Two of these form the landing legs of a 25 kg drone, one ahead of the other, and must spring at every touchdown at 0.5 m/s and come back straight. Take as datum the middle of the bow, at the height of its clamps: two clamps under the hub, 10 mm wide with a bore of 15.875 mm, sit 60 mm to each side. The feet end 302 mm to each side and 244 mm down, leaning inward by 12° toward the top, where spigots 12.4 mm thick and 25 mm long enter them from skids 305 mm out, which may slide apart on the ground. A fuel cell 260 mm wide hangs between the legs, with its top 39 mm below the datum. Yearly need: 100.

A leg that gives keeps the landing force low, so both legs and the crown are one bent tube, free to flex from clamp to foot. I take 6061-T6, 15.875 x 1.6 mm, and paint it.

A foot has a lever of 245 mm to its clamp. The tube yields at 276 MPa x 233 mm³ = 64 N m, so a leg bears 263 N and the four legs 1050 N, 4.3 times the aircraft's weight.

There are four bends, all in one plane. The shoulders have a radius of 65 mm, just over the four diameters that this temper takes cold. The lower bends sweep 39° at a radius of 240 mm and bring the feet to their 12° lean. A straight crown 178 mm long lies in both clamps, a straight 26 mm at each foot takes the spigot, and the sloping part passes the fuel cell with 11 mm to spare.

The model, in OpenSCAD:

```openscad
// Leg bow. Two legs in one bent tube, which join under the hub. Two such bows spring back from four times the loaded weight.
//
// Drawn flat: x runs across and y up from the ground, so the brief's datum, the middle of the bow, lies at x = 0, y = 267.

$fn = 96;

HUB_FLOOR = 278;
DECK_T = 1.52;
DECK_Z = HUB_FLOOR - DECK_T;
LEG_D = 15.875;
LEG_WALL = 1.6;
TEE_D = 17;
SKID_X = 305;
SKID_Z = TEE_D / 2;
BOW_DROP = 9.5;
BOW_Z = DECK_Z - BOW_DROP;
LEG_LEAN = 12;
LEG_SWEEP = 39;
LEG_R = 240;
SHOULDER_R = 65;
LEG_SEAT = 15;
LEG_FOOT = 26;
SHOULDER = 90 - LEG_LEAN - LEG_SWEEP;
BEND_STEP = 0.5; // degrees per facet along a bend

function polar(radius, angle) = [radius * cos(angle), radius * sin(angle)];

KNEE_X = SKID_X - (LEG_SEAT + LEG_FOOT) * sin(LEG_LEAN) - LEG_R * (cos(LEG_LEAN) - sin(SHOULDER));
KNEE_Z = SKID_Z + (LEG_SEAT + LEG_FOOT) * cos(LEG_LEAN) + LEG_R * (cos(SHOULDER) - sin(LEG_LEAN));
THIGH = (BOW_Z - SHOULDER_R * (1 - cos(SHOULDER)) - KNEE_Z) / sin(SHOULDER);
CROWN = 2 * (KNEE_X - THIGH * cos(SHOULDER) - SHOULDER_R * sin(SHOULDER));
BOW_START = [SKID_X - LEG_SEAT * sin(LEG_LEAN), SKID_Z + LEG_SEAT * cos(LEG_LEAN)];
// feed, angle, radius
BOW_BENDS = [
    [LEG_FOOT, LEG_SWEEP, LEG_R],
    [THIGH, SHOULDER, SHOULDER_R],
    [CROWN, SHOULDER, SHOULDER_R],
    [THIGH, LEG_SWEEP, LEG_R]
];

// Stations along the centre line, each a point and a heading
function bow_path(here, heading, i = 0) =
    i == len(BOW_BENDS)
    ? [[here, heading], [here + polar(LEG_FOOT, heading), heading]]
    : let (
        feed = BOW_BENDS[i][0],
        angle = BOW_BENDS[i][1],
        radius = BOW_BENDS[i][2],
        centre = here + polar(feed, heading) + polar(radius, heading + 90)
    )
    concat(
        [[here, heading]],
        [for (a = [0 : BEND_STEP : angle - BEND_STEP])
            [centre + polar(radius, heading - 90 + a), heading + a]],
        bow_path(centre + polar(radius, heading - 90 + angle), heading + angle, i + 1)
    );

// Circle of points square to the path at a station
function ring(station, r) = [
    for (j = [0 : $fn - 1])
        let (
            a = 360 * j / $fn,
            p = station[0] + polar(r * cos(a), station[1] - 90)
        )
        [p[0], p[1], r * sin(a)]
];

// The skin runs out along the outside of the tube and back along the bore
module tube(path, r, wall) {
    rings = concat(
        [for (station = path) ring(station, r)],
        [for (i = [len(path) - 1 : -1 : 0]) ring(path[i], r - wall)]
    );
    count = len(rings);
    polyhedron(
        points = [for (points = rings) each points],
        faces = [
            for (i = [0 : count - 1], j = [0 : $fn - 1])
                let (
                    this = i * $fn,
                    next = (i + 1) % count * $fn,
                    k = (j + 1) % $fn
                )
                [this + j, this + k, next + k, next + j]
        ],
        convexity = 6
    );
}

tube(bow_path(BOW_START, 90 + LEG_LEAN), LEG_D / 2, LEG_WALL);
```
